This bracket does two jobs under a drone's canopy: it holds the forward camera and stops the front ends of two battery packs. Measure from the hatch's surface, on the centre line, in the plane where the packs' 3 mm foam buffer is stuck on: the buffer is 44 mm wide and 18 mm high, centred 25 mm up, and passes on up to 96 N when the aircraft stops hard. In front of that plane the hatch has two M3 holes at 18 mm, 22 mm to each side, and a cable grommet 21 mm across at 15 mm. The camera, 72 x 22 x 18 mm and 35 g, needs its underside 42 mm up and its centre 15 mm forward, with two M3 threads 22 mm apart across the aircraft. Make 100 a year.

Stop and shelf are both flat faces, so one strip of 3 mm 5052, bent twice into a C, gives both. The upright back takes the packs. The feet and the shelf turn forward, away from them.

The strip is 56 mm wide, so the 44 mm buffer lies fully on it. It stands 42 mm high, which puts the camera at its level, and the shelf reaches 26 mm forward, enough to support the 22 mm deep case.

The grommet sits where the foot would be. A notch 26 mm wide runs through the foot and 14 mm up the back, leaving two feet 15 mm wide with a screw in each. The metal is weakest at the screws' 3.4 mm holes: 96 N, 23.5 mm above the middle of the feet, makes 2.3 N m, or about 65 MPa over what the holes leave of the two 15 x 3 mm sections. 5052-H32 yields at about 190 MPa. The inside bend radius is 3 mm, one thickness.

The model, in build123d:

```python
"""Camera bracket."""

from build123d import *

M3_CLEAR = 3.4
STAND_Y, STAND_W, STAND_FOOT, STAND_T = 91, 56, 25, 3  # STAND_Y runs from the aircraft's centre forward to the padded face, for packs up to 180 long
STAND_SCREWS = [(-22, 18), (22, 18)]
UNIT_Y = 106  # from the aircraft's centre forward to the camera and the cable grommet
UNIT_SCREWS = [(-11, 0), (11, 0)]
CAMERA_STAND = dict(height=42, top_w=STAND_W, reach=26)
STAND_NOTCH = (26, 28, 4)
STAND_STRAIGHT = 15
CUT = Mode.SUBTRACT


def strip(points, t, radius=None):
    """The edge view of a bent sheet: points along its middle; the inside radius is one thickness unless given."""
    with BuildSketch() as edge_view:
        with BuildLine():
            FilletPolyline(*points, radius=(radius or t) + t / 2)
        trace(line_width=t)
    return edge_view.sketch


def stand(height, top_w, reach):
    """A C of sheet: two feet on the hatch, a back against the packs' ends, a shelf for a unit."""
    t = STAND_T
    edge_view = strip([(STAND_FOOT, t / 2), (t / 2, t / 2), (t / 2, height - t / 2), (reach, height - t / 2)], t)
    side = [(STAND_W / 2, 0), (STAND_W / 2, STAND_STRAIGHT), (top_w / 2, height - STAND_STRAIGHT), (top_w / 2, height)]
    with BuildPart() as bracket:
        extrude(Plane.YZ * edge_view, STAND_W / 2, both=True)
        with BuildSketch(Plane.XZ):
            Polygon(*side, *[(-x, z) for x, z in reversed(side)], align=None)
        extrude(amount=-reach, mode=Mode.INTERSECT)
        with BuildSketch():
            with Locations(*STAND_SCREWS):
                Circle(M3_CLEAR / 2)
        extrude(amount=t, mode=CUT)
        with BuildSketch(Plane.XZ):  # room for the grommet
            RectangleRounded(*STAND_NOTCH)
        extrude(amount=-STAND_FOOT, mode=CUT)
        with BuildSketch(Plane((0, UNIT_Y - STAND_Y, height))):
            with Locations(*UNIT_SCREWS):
                Circle(M3_CLEAR / 2)
        extrude(amount=-t, mode=CUT)
    return bracket.part


result = stand(**CAMERA_STAND)
```
